A vertical ball screw hangs in a pair of angular contact bearings, and this cap keeps them in their housing from below. When the drive brakes a falling head, up to 1,100 N pulls the bearings against it.

Measure from the bearing axis and the housing's lower face, y = 0. The bore there is 22 mm wide and 14 mm deep, and the two bearings fill it, give or take their width tolerance. The cap must touch only the outer rings; the inner rings, 12.4 mm across, and the 12 mm screw turn. The housing has M3 threads at ±13 mm both ways from the axis. The base plate lies 21 mm behind the axis.

At the top of the stroke a urethane buffer with a 6 mm tip, 15.5 mm beside the axis, lands on the cap's underside, which must be at y −6. 120 a year.

The bearings' width varies, so a flat cap might meet the housing before it clamps them. I put a raised land on it, 0.5 mm high and 21.5 mm across. Only this land bears, the plate stays off the housing, and the land can enter the 22 mm bore if the rings sit deep. The 18 mm hole in the middle keeps clear of the turning rings and the screw.

The plate is 36 mm square and, with its land, 6 mm thick, milled from 6061 in two set-ups. At 18 mm from the axis its edge clears the base plate by 3 mm, and all but 0.5 mm of the buffer's tip lands on it.

At 1,100 N each of the four M3 screws takes 275 N. The weakest section runs through the hole, where 18 mm of width and 5.5 mm of thickness remain. Bending there is about 40 MPa, far below what 6061-T6 yields at.

CAD program (FreeCAD, mm):

```python
"""Z bearing cap."""

import FreeCAD as App
import Part
from FreeCAD import Vector


class Train:
    """Sizes of one motor, coupling, fixed bearing and ball screw; y runs from the housing's face toward the motor."""

    def __init__(self, outside, clear, cap, cap_pitch, cap_m):
        self.outside = outside
        self.clear = clear
        self.cap = cap
        self.cap_m = cap_m
        self.cap_holes = [(s * cap_pitch, t * cap_pitch) for s in (-1, 1) for t in (-1, 1)]


CAP, CAP_LAND = 6, 0.5
SMALL = Train(outside=22, clear=18, cap=36, cap_pitch=13, cap_m=3)
THREAD = {3: (0.5, 3.4, 6.5, 5.5, 2.5), 4: (0.7, 4.5, 8.5, 7, 3), 5: (0.8, 5.5, 9.5, 8.5, 4), 8: (1.25, 9, 14.5, 13, 6), 10: (1.5, 11, 17.5, 16, 8), 12: (1.75, 13.5, 20, 18, 10)}
LEAD_IN = 0.5
REARWARD = Vector(0, 1, 0)
FORWARD = Vector(0, -1, 0)


def boss(part, d, long, way, points):
    return part.multiFuse([Part.makeCylinder(d / 2, long, p, way) for p in points]).removeSplitter()


def drill(part, d, deep, way, points):
    for p in points:
        part = part.cut(Part.makeCylinder(d / 2, deep, p, way))
    return part


def clearance(part, m, deep, way, points):
    """Clearance holes for a screw."""
    return drill(part, THREAD[m][1], deep, way, points)


def seat(part, d, deep, way, points, lead_in=LEAD_IN):
    """A bored or reamed seat with its lead-in."""
    part = drill(part, d, deep, way, points)
    for p in points:
        part = part.cut(Part.makeCone(d / 2 + lead_in, d / 2, lead_in, p, way))
    return part


t = SMALL

part = Part.makeBox(t.cap, CAP - CAP_LAND, t.cap, Vector(-t.cap / 2, -CAP, -t.cap / 2))
part = part.makeFillet(3, [e for e in part.Edges if e.BoundBox.YLength > 1])
part = boss(part, t.outside - 0.5, CAP_LAND, FORWARD, [Vector(0, 0, 0)])
part = seat(part, t.clear, CAP, REARWARD, [Vector(0, -CAP, 0)])
part = clearance(part, t.cap_m, CAP, REARWARD, [Vector(x, -CAP, z) for x, z in t.cap_holes])

result = part
Part.show(result)
```
